A water purifier checks its output by passing small alternating pulses between two identical electrodes in the stream. You are designing that electrode; at two per unit we need 4,000 a year.

It screws into a plastic block from outside. Measure everything from the seat, a flat 17 mm spot face. Around the hole, the seat has an O-ring gland of 8.1 mm diameter, 1.2 mm deep, for a 5 x 1.5 ring. An M5 x 0.8 thread follows, and breaks into an 8.8 mm water bore at 7.6 mm. The opposite electrode's end lies at 13 mm. The two ends must stay 2 mm apart after a single calibration.

Outside, the monitor's lead pushes on with a 4 mm bullet receptacle.

The water is deionised, at 5 to 40 °C, and stands at 1.5 bar, with proof at 4.5 bar. It must pick up no ions.

Deionised water rules out brass, so the electrode is 316 stainless steel, passivated after turning. Hexagon bar of 10 mm across flats brings its own spanner flats, so nothing needs milling.

The head is the stop. It covers the 8.1 mm gland and still has 0.95 mm of land at the flats, so it lands on the seat and closes the O-ring to 1.2 mm. The tip ends 11 mm below it, which puts the gap at 2 mm whenever both electrodes are screwed home. At proof, water pushes outward with 0.45 x π/4 x 8.1² = 23 N, little for an M5 thread.

The thread starts 1.5 mm below the head, past the gland's floor, and runs to 8 mm, so hardly any empty thread is left to hold stale water. The tip is 3.8 mm thick, to pass through the tapped hole.

Outside, a 4 mm pin, 9 mm long, takes the receptacle.

CAD program (FreeCAD, mm):

```python
"""Electrode. Screwed home, two face each other 2 mm apart: a cell constant of about 0.6 /cm. The pin takes a 4 mm bullet receptacle."""

import math

import FreeCAD as App
import Part
from FreeCAD import Vector

Z = Vector(0, 0, 1)
ELECTRODE_AF, ELECTRODE_HEAD, ELECTRODE_THREAD, ELECTRODE_TIP, ELECTRODE_L, TERMINAL_D, TERMINAL_L = 10, 7, (1.5, 8), 3.8, 11, 4, 9


def turned(*profile):
    """A profile of (diameter, z) corners, revolved about z."""
    points = [Vector(d / 2, 0, z) for d, z in profile]
    face = Part.Face(Part.makePolygon(points + points[:1]))
    return face.revolve(Vector(0, 0, 0), Z, 360)


def hexagon(flats, low, high):
    r = flats / 2 / math.cos(math.pi / 6)
    points = [Vector(r * math.cos(i * math.pi / 3), r * math.sin(i * math.pi / 3), low) for i in range(6)]
    return Part.Face(Part.makePolygon(points + points[:1])).extrude(Z * (high - low))


def make_pin(d, length):
    return turned((0, 0), (d, 0), (d, length - 0.4), (d - 0.8, length), (0, length))


start, end = ELECTRODE_THREAD
head = hexagon(ELECTRODE_AF, -ELECTRODE_HEAD, 0)
shank = turned((0, 0), (ELECTRODE_TIP, 0), (ELECTRODE_TIP, start), (5, start), (5, end - 0.6), (ELECTRODE_TIP, end), (ELECTRODE_TIP, ELECTRODE_L), (0, ELECTRODE_L))
pin = make_pin(TERMINAL_D, TERMINAL_L)
pin.Placement = App.Placement(Z * -ELECTRODE_HEAD, App.Rotation(Vector(1, 0, 0), 180))

result = head.multiFuse([shank, pin]).removeSplitter()
Part.show(result)
```
